- Floor of an indoor wheeled robot. Datum: plate centre, top face; x sideways, y rearward, mm.
- Six posts above: 8.96 spigots, 4 long, at x ±150, y −42, 42, 118; M6 screws from below.
- Castors below: M5 on 38 mm squares round (±164, ±164); the wheels trail 18 mm, and one may carry 240 N.
- Shaft supports below: M5 at x ±130.9, y −88, −56.
- Wheels 140 × 45 at (±192, 0), axles 5 below datum, moving 14 down, 12 up and 5 fore-aft. Their arms, at x ±150, bring 44 mm long blocks up through the plate, where the swing carries these up to 6 rearward and 4 forward, and stop against its underside at y −112 and 33. Inboard of the arms the motors' cables rise through the plate, from glands that reach in to x ±122, as far in as x ±95.
- Battery strap: M5 at (±122, 100).
- M4: scanner (±24, −222 ±24); spacers (±195, −125), (±62, −135), (±50, 222).
- M3 sensors: (±22, ±268); (±110 ±11, ±236); (±226, ±108 ±11).
- Skirt: 548 × 577 oval, 3 thick; front M4 screws 17 inside it at x ±85, ±210, ±253.
- Cooling air enters centrally.
- Hands lift the robot by the plate's underside.
- 500 yearly.

Nearly everything here is a hole pattern in one plane, so I cut the plate from flat steel by laser, then ream and tap it. The worst load is 240 N on a front castor with its wheel swivelled forward, 140 mm ahead of the nearest post: 34 N·m. Beside the central opening about 90 mm of width is left, which at 5 mm thickness gives 90 MPa. Mild steel carries that, and 5 mm also takes the M5 threads directly, without nuts.

The wheel windows are 56 × 160 mm, leaving 5.5 mm at each side and 10 mm at each end, of which the swing uses up to 5 mm. The windows for the arms' blocks are 58 mm long. That clears each block by 7 mm per end at rest; the swing leaves about 1 mm at the rear and 3 mm at the front. The upper stop still finds 3.3 mm of flat metal, from y = 29.3 to 32.6. The spigot holes are 9 mm, a close fit that locates the posts. A 130 × 110 mm opening lets air in. The edge runs 7 mm inside the skirt's outer face, so 4 mm from its wall. Hands lift the robot by the underside, where the laser alone would leave sharp edges, so the outline and the openings are milled there to a 0.3 mm break.

The model, in build123d:

```python
"""Base plate. z = 0 is its underside; the datum, its top face, lies at z = 5."""

import math
from bisect import bisect
from functools import cache
from itertools import accumulate
from build123d import *

FRONT, BACK = -1, 1
SIDES = (1, -1)  # the robot's left, then its right
WHEEL_D, WHEEL_W, TRACK = 140, 45, 384  # 5.5 inch hub motors
SKIRT_ROWS = [(z, -half, half, deep, deep, n) for z, half, deep, n in (
    (5, 275, 290, 2.05), (40, 275, 290, 2.05), (80, 274, 288, 2.05), (122, 268, 280, 2.05), (169, 257, 266, 2.05), (216, 242, 250, 2.05),
    (262, 228, 234, 2.05), (309, 214, 219, 2.05), (356, 202, 205, 2.1), (402, 192, 192, 2.1), (449, 184, 181, 2.15), (519, 176, 167, 2.2),
    (600, 171, 155, 2.25), (690, 166, 144, 2.3), (745, 158, 135, 2.3), (788, 142, 120, 2.3), (820, 116, 99, 2.3))]
SKIN_DRAFT = 2


def corners(x, y):
    return [(x, y), (-x, y), (-x, -y), (x, -y)]


CLEAR = {3: 3.4, 4: 4.5, 5: 5.5, 6: 6.6}  # clearance holes
PLATE_Z, PLATE_T, PLATE_INSET = 70, 5, 7
PLATE_TOP = PLATE_Z + PLATE_T
EDGE_BREAK = 0.3  # on the cut edges of the underside, where a hand lifts the robot
POST_X = 150
POST_Y = 42
SPIGOT_HOLE = 9
FOOT_POSTS = [(s * POST_X, y) for s in SIDES for y in (POST_Y, -POST_Y)]
POSTS = FOOT_POSTS + [(s * POST_X, 118) for s in SIDES]
SUPPORT_FOOT = (14, 42, 6)
SUPPORT_PITCH = 32
SWING_Y = -72
CARRIER_X = 150
CARRIER_W = 20
CARRIER_PAD = 22
BUSH_FLANGE = (22, 2)
SUPPORT_X = CARRIER_X - CARRIER_W / 2 - BUSH_FLANGE[1] - 0.1 - SUPPORT_FOOT[0] / 2
CAP_PITCH = 30
TWIST_PITCH = 14
CASTORS = corners(164, 164)
CASTOR_HOLES = corners(19, 19)
STRAP_Y = 100
STRAP_SCREW_X = 122
LIDAR_Y = -222
LIDAR_HOLES = corners(24, 24)
RANGER_SCREWS = corners(22, 268)
DROPS, FLANK_DROPS = corners(110, 236), corners(226, 108)  # whichever way an edge comes, one of them is over it before a wheel
DROP_HOLES = [(s * 11, 0) for s in SIDES]
LINER_POSTS = [(-195, -125), (195, -125), (-62, -135), (62, -135)]
PANEL_POSTS = [(s * 50, 222) for s in SIDES]
RIB_SCREW_X, RIB_SCREW_INSET = (-253, -210, -85, 85, 210, 253), 17
X, Y, Z = Vector(1, 0, 0), Vector(0, 1, 0), Vector(0, 0, 1)


def at(point, way=Z, x_dir=None):
    """A place whose z axis points the given way."""
    return Location(Plane(origin=point, z_dir=way, x_dir=x_dir))


def tan(degrees):
    return math.tan(math.radians(degrees))


def rod(d, start, way, length, draft=0):
    """A round bar from start; with draft it widens along its way."""
    plane = Plane(at(start, way) * Rot(0, 0, 40))
    return Solid.make_cone(d / 2, d / 2 + length * tan(draft), length, plane) if draft else Solid.make_cylinder(d / 2, length, plane)


def smooth(knots, values):
    """The natural cubic spline through values at knots, as a function."""
    steps = [b - a for a, b in zip(knots, knots[1:])]
    upper, right, bend = [0], [0], [0] * len(knots)
    for i in range(1, len(steps)):
        pivot = 2 * (steps[i - 1] + steps[i]) - steps[i - 1] * upper[-1]
        turn = 6 * ((values[i + 1] - values[i]) / steps[i] - (values[i] - values[i - 1]) / steps[i - 1])
        upper.append(steps[i] / pivot)
        right.append((turn - steps[i - 1] * right[-1]) / pivot)
    for i in range(len(steps) - 1, 0, -1):
        bend[i] = right[i] - upper[i] * bend[i + 1]

    def value(s):
        i = min(max(bisect(knots, s) - 1, 0), len(steps) - 1)
        b = (s - knots[i]) / steps[i]
        a = 1 - b
        return a * values[i] + b * values[i + 1] + ((a ** 3 - a) * bend[i] + (b ** 3 - b) * bend[i + 1]) * steps[i] ** 2 / 6
    return value


def root(function, low, high):
    rising = function(high) > function(low)
    for _ in range(40):
        middle = (low + high) / 2
        low, high = (low, middle) if (function(middle) > 0) == rising else (middle, high)
    return low


class Skin:
    """A sculpted surface through rows, parted at y = 0 into a front and a back half that both have draft along y."""

    def __init__(self, rows, along=Z, across=X, shut=(False, False), stations=26, spots=16, swell=None, relief=None):
        run = [0, *accumulate(math.hypot(b[0] - a[0], max(abs(v - u) for u, v in zip(a[1:5], b[1:5]))) for a, b in zip(rows, rows[1:]))]
        self.columns = [smooth([s / run[-1] for s in run], column) for column in zip(*rows)]
        self.along, self.across, self.shut, self.stations, self.spots = along, across, shut, stations, spots
        self.swell, self.relief = swell, relief

    def plain(self, s, t, side):
        place, low, high, front, back, n = (column(s) for column in self.columns)
        c, v = math.cos(math.pi * t), math.sin(math.pi * t)
        r = (abs(c) ** n + abs(v) ** n) ** (-1 / n)
        deep = (front if side == FRONT else back) * r * v
        p = self.along * place + self.across * ((low + high) / 2 + ((high - low) / 2 - tan(SKIN_DRAFT) * deep) * r * c) + Y * (side * deep)
        return p + Y * (side * self.swell(p)) if self.swell else p

    def point(self, s, t, side, depth=0):
        """The point at s along and t round the half, depth under the surface."""
        p = self.plain(s, t, side)
        lift = self.relief(p) if self.relief else 0
        if depth:
            normal = (self.plain(s + 1e-4, t, side) - p).cross(self.plain(s, t + 1e-4, side) - p).normalized()
            p += normal * (depth * side * self.along.cross(self.across).Y)
        return p + Y * (side * lift)

    def find(self, place, offset, side, depth=0):
        """The surface's point at that place along and offset across, as a plane that faces outward."""
        s = root(lambda s: self.columns[0](s) - place, 0, 1)
        t = root(lambda t: self.plain(s, t, side).dot(self.across) - offset, 0, 1)
        return self.facing(s, t, side, depth)

    def near_rim(self, place, y, t, side):
        """The same, y from the parting, beside the rim at t = 0 or 1."""
        s = root(lambda s: self.columns[0](s) - place, 0, 1)
        return self.facing(s, root(lambda u: side * self.plain(s, u, side).Y - y, t, 0.5), side)

    def facing(self, s, t, side, depth=0):
        p = self.point(s, t, side)
        normal = (self.point(s + 0.01, t, side) - self.point(s - 0.01, t, side)).cross(self.point(s, t + 0.01, side) - self.point(s, t - 0.01, side)).normalized()
        normal *= math.copysign(1, normal.Y * side)
        return Plane(origin=p - normal * depth, z_dir=normal, x_dir=Z.cross(normal))

    def outline(self, s, side, depth, past, end, lean):
        """One half section. Its tips lie past the parting; at an end of the skin it is laid flat."""
        points = [self.point(s, k / self.spots, side, depth) for k in range(self.spots + 1)]
        ways = [(self.point(s, t + 1e-3, side, depth) - self.point(s, t, side, depth)) * (1e3 / self.spots) for t in (1e-3, 0.998)]
        for k, way in zip((0, -1), ways):
            points[k] += way * ((-side * past - points[k].Y) / way.Y)
        if end and self.shut[end > 0]:
            level = self.columns[0](s) - end * depth * 0.9
            points = [p + self.along * (level - end * lean * side * p.Y - p.dot(self.along)) for p in points]
        elif end:
            level = self.columns[0](s) + end * abs(depth) * 0.4
            slopes = [self.point(s + 1e-3, k / self.spots, side, depth) - self.point(s, k / self.spots, side, depth) for k in range(self.spots + 1)]
            tips = points[0].Y
            points = [p + w * ((level - p.dot(self.along)) / w.dot(self.along)) for p, w in zip(points, slopes)]
            points[0], points[-1] = (Vector(p.X, tips, p.Z) for p in (points[0], points[-1]))
        if end:
            ways = [w - self.along * (w.dot(self.along) + end * lean * side * w.Y * self.shut[end > 0]) for w in ways]
        return points, ways

    @cache
    def body(self, side, depth=0, low=0, high=1, past=0.3, ridge=True):
        """The solid under the skin at that depth: one half, which reaches past the parting by a share of the depth, or with side 0 the whole,
        with or without the faint ridge that the draft leaves along the parting."""
        wires = []
        for k in range(self.stations + 1):
            s, end = low + (high - low) * k / self.stations, (k == self.stations) - (k == 0)
            halves = [self.outline(s, one, depth, past * max(depth, 0) * abs(side), end, tan(SKIN_DRAFT) * abs(side)) for one in ([side] if side else [FRONT, BACK])]
            halves = halves if ridge else [(points, [Y * way.Y for way in ways]) for points, ways in halves]
            wires.append(Wire([Edge.make_spline(points, ways, parameters=list(range(len(points))), scale=False) for points, ways in joined(halves)]))
        if not side:
            return Solid.make_loft(wires)
        skin = Shell.make_loft(wires).face()
        *ends, rim, other_rim = skin.edges().sort_by(lambda edge: side * (edge @ 0.5).Y, reverse=True)
        chords = [Edge.make_line(edge @ 0, edge @ 1) for edge in ends]
        flats = [Face(Wire([edge, chord])) for edge, chord in zip(ends, chords)] + [Face(Wire([rim, chords[0], other_rim, chords[1]]))]
        return Solid(Shell([skin, *flats])).fix()


def joined(halves):
    """Half sections with their tips made to meet."""
    for tip in (0, -1):
        halves[0][0][tip] = halves[-1][0][tip] = (halves[0][0][tip] + halves[-1][0][tip]) / 2
    return halves


SKIRT = Skin(SKIRT_ROWS, stations=32, spots=20)


def skin_points(skin, z, side, depth):
    """Points of a skin's outline at a height, depth inside it, laid on z = 0."""
    at_height = lambda height, t: skin.point(root(lambda s: skin.columns[0](s) - height, 0, 1), t, side, depth)
    points = [at_height(2 * z - at_height(z, k / 24).Z, k / 24) for k in range(25)]
    return [Vector(p.X, p.Y * (0 < k < 24), 0) for k, p in enumerate(points)]


def skin_line(skin, z, side, depth):
    return Edge.make_spline(skin_points(skin, z, side, depth))


def skin_plan(skin, z, depth):
    return Face(Wire([skin_line(skin, z, FRONT, depth), skin_line(skin, z, BACK, depth)]))


def skirt_plan(z, depth):
    return skin_plan(SKIRT, z, depth)


def hem_screws():
    line = skin_line(SKIRT, PLATE_TOP, FRONT, RIB_SCREW_INSET)
    return [(x, round((line @ root(lambda t: (line @ t).X - x, 0, 1)).Y)) for x in RIB_SCREW_X]


HEM_SCREWS = hem_screws()
DROP_SCREWS = [(x + u, y + v) for x, y in DROPS for u, v in DROP_HOLES] + [(x + v, y + u) for x, y in FLANK_DROPS for u, v in DROP_HOLES]
SUPPORT_HOLES, TWIST_HOLES, CAP_HOLES = ([(0, s * pitch / 2) for s in SIDES] for pitch in (SUPPORT_PITCH, TWIST_PITCH, CAP_PITCH))
SUPPORT_SCREWS = [(s * SUPPORT_X, SWING_Y + y) for s in SIDES for _, y in SUPPORT_HOLES]
CASTOR_SCREWS = [(x + u, y + v) for x, y in CASTORS for u, v in CASTOR_HOLES]
LIDAR_SCREWS = [(x, LIDAR_Y + y) for x, y in LIDAR_HOLES]
STRAP_SCREWS = [(s * STRAP_SCREW_X, STRAP_Y) for s in SIDES]
PLATE_TAPS = {5: CASTOR_SCREWS + STRAP_SCREWS + SUPPORT_SCREWS, 3: RANGER_SCREWS + DROP_SCREWS, 4: LINER_POSTS + PANEL_POSTS}


def holes(d, points, plane=Plane.XY, both=50):
    """Round holes square to the plane, as tools to subtract."""
    return [rod(d, plane.from_local_coords((x, y, -both)), plane.z_dir, 2 * both) for x, y in points]


def turned(outline, bore=None):
    """An outline revolved about z, solid or round a bore."""
    inside = bore or [(0, outline[0][1]), (0, outline[-1][1])]
    with BuildPart() as part:
        with BuildSketch(Plane.XZ):
            Polygon(*outline, *inside[::-1], align=None)
        revolve(axis=Axis.Z)
    return part.part


def relief(radius, start, width):
    return turned([(30, start), (30, start + width)], [(radius, start), (radius, start + width)])


def blank():
    """The plate without its openings; its lower edge is broken."""
    levels = ((0, EDGE_BREAK), (EDGE_BREAK, 0), (PLATE_T, 0))
    return Solid.make_loft([skirt_plan(PLATE_TOP, PLATE_INSET + inset).outer_wire().moved(Pos(0, 0, z)) for z, inset in levels], ruled=True)


with BuildPart() as plate:
    add(blank())
    with BuildSketch():
        for s in SIDES:
            with Locations((s * TRACK / 2, 0)):
                RectangleRounded(WHEEL_W + 11, WHEEL_D + 20, 6)
            with Locations((s * (CARRIER_X - 15), 0)):
                RectangleRounded(86, 2 * CARRIER_PAD + 14, 6)
        with Locations((0, -60)):
            RectangleRounded(130, 110, 15)  # air inlet
    extrude(amount=PLATE_T, dir=Z, mode=Mode.SUBTRACT)
    chamfer(plate.faces().sort_by(Axis.Z)[0].edges().filter_by(GeomType.BSPLINE, reverse=True), EDGE_BREAK)  # the openings' lower edges
    add(holes(SPIGOT_HOLE, POSTS) + holes(CLEAR[4], HEM_SCREWS + LIDAR_SCREWS), mode=Mode.SUBTRACT)
    add([hole for d, points in PLATE_TAPS.items() for hole in holes(d, points)], mode=Mode.SUBTRACT)

result = plate.part
```
